Belt pulleys in a robot's wrist are held on their shafts from the end, and this piece does the holding. A pulley has a flat end face round a 12 mm bore, with a keyway that reaches 7.8 mm from the axis; the key must not creep out. The shaft ends 0.5 mm inside that face and has an M4 thread 10 mm deep in its centre. On the tightest pulley a cover passes 5.8 mm in front of the face. The pulley turns at up to 3,200 rpm in a dry space. There are four in a robot, or 600 a year.

Room decides the shape. A plain 3 mm washer with a 4 mm cap head on top would take 7 mm and touch the cover. I sink the screw's head into the washer instead, so the stack is only the washer's 3.04 mm and 2.8 mm stay free.

The countersink is 9.2 mm wide at 90° and 2.35 mm deep, which leaves a plain edge of 0.7 mm round the 4.5 mm hole.

At 18 mm diameter the washer covers the keyway by 1.2 mm, so the key stays in. About 140 mm² bear on the pulley; 4 kN from an M4 screw makes some 30 MPa, which mild steel takes. It is cut by laser from S235 sheet, drilled, countersunk and zinc-plated.

The part in build123d (millimetres):

```python
"""Pulley washer."""

from build123d import *

CLEAR = {3: 3.4, 4: 4.5, 5: 5.5, 6: 6.6, 8: 9, 10: 11, 12: 13.5, 20: 22}
PULLEY_WASHER_D, PULLEY_WASHER_T, PULLEY_COUNTERSINK = 18, 3.04, 9.2  # for ISO 10642 M4


def slab(sketch, height, at=Location(), mode=Mode.ADD, taper=0):
    extrude(at * sketch, height, dir=Plane(at).z_dir, taper=taper, mode=mode)


def disc(d):
    with BuildSketch() as outline:
        Circle(d / 2)
    return outline.sketch


with BuildPart() as washer:
    slab(disc(PULLEY_WASHER_D), PULLEY_WASHER_T)
    with Locations((0, 0, PULLEY_WASHER_T)):
        CounterSinkHole(CLEAR[4] / 2, PULLEY_COUNTERSINK / 2, counter_sink_angle=90)

result = washer.part
```
